A dipping head slides on two ground stainless rods, 4.9 mm in diameter, above open sample wells. Each rod needs a guide in a fixed aluminium plate. We need 60 guides a year.

The plate is 4 mm thick. Its hole is 8.00 mm, with a 0.5 mm chamfer at the top. Below it 15 mm are free. A 7 mm washer on the rod's upper end stops the head at the bottom of its stroke: it must land on the guide 17 mm above the plate's top face. In the worst case one guide takes the whole blow, 143 N. Moving up, the rod drags the guide with it.

The rod should run freely with less than 0.2 mm of play. No oil or grease is allowed, and there is solvent vapour.

Running dry over open wells rules out oiled bronze and ball guides, so I turn the guide from acetal bar. It slides on ground steel without grease.

It is 25 mm long, five rod diameters, which keeps the rod from cocking. The upper 17 mm are 10 mm in diameter; the washer lands on their end, and the shoulder passes the blow to the plate. Outside the hole's chamfer the shoulder bears on 15 mm², so 143 N make about 9.5 MPa.

Below, an 8.08 mm spigot is pressed into the hole. Acetal creeps and the press fit will relax, so a groove under the plate takes a retaining clip against the upward drag.

Pressing closes the bore by up to 0.08 mm. I therefore ream it to 5.1 mm over the lower 11 mm and leave 5.0 mm above. After pressing, the play is about 0.1 mm where the rod is guided: within the plate and over the upper 14 mm.

CAD program (FreeCAD, mm):

```python
"""Guide bush. Its shoulder, on z = 0, takes the blow of the rod's stop washer; a clip under the cross plate keeps it in."""

import FreeCAD as App
import Part
from FreeCAD import Vector

ZP = Vector(0, 0, 1)
LEAD_IN = 0.5
CROSS_T = 4
ROD_D = 5
BUSH_BODY, BUSH_D, BUSH_PRESS, BUSH_SPIGOT = (10, 17), 8, 0.08, 8
BUSH_RELIEF = (ROD_D + 0.1, 11)  # the bore is reamed wider where the press fit closes it by 0.08
CLIP_GROOVE = 7
CLIP_SLOT = 1.1


def drilled(shape, point, way, d, depth):
    return shape.cut(Part.makeCylinder(d / 2, depth, point, way))


def countersunk(shape, point, way, d):
    return shape.cut(Part.makeCone(d / 2, 0, d / 2, point, way))


def seat(shape, point, way, d, depth):
    """A reamed or bored seat with its lead-in."""
    shape = drilled(shape, point, way, d, depth)
    return countersunk(shape, point, way, d + 2 * LEAD_IN)


foot = Vector(0, 0, -BUSH_SPIGOT)
bush = Part.makeCylinder((BUSH_D + BUSH_PRESS) / 2, BUSH_SPIGOT, foot)
bush = bush.makeChamfer(LEAD_IN, [e for e in bush.Edges if abs(e.CenterOfMass.z + BUSH_SPIGOT) < 1e-3])
bush = bush.fuse(Part.makeCylinder(BUSH_BODY[0] / 2, BUSH_BODY[1])).removeSplitter()

groove_base = Vector(0, 0, -CROSS_T - CLIP_SLOT)
groove = Part.makeCylinder(BUSH_D, CLIP_SLOT, groove_base)
groove = groove.cut(Part.makeCylinder(CLIP_GROOVE / 2, CLIP_SLOT, groove_base))
bush = bush.cut(groove)

bush = drilled(bush, foot, ZP, ROD_D, BUSH_SPIGOT + BUSH_BODY[1])
bush = seat(bush, foot, ZP, *BUSH_RELIEF)

result = bush
Part.show(result)
```
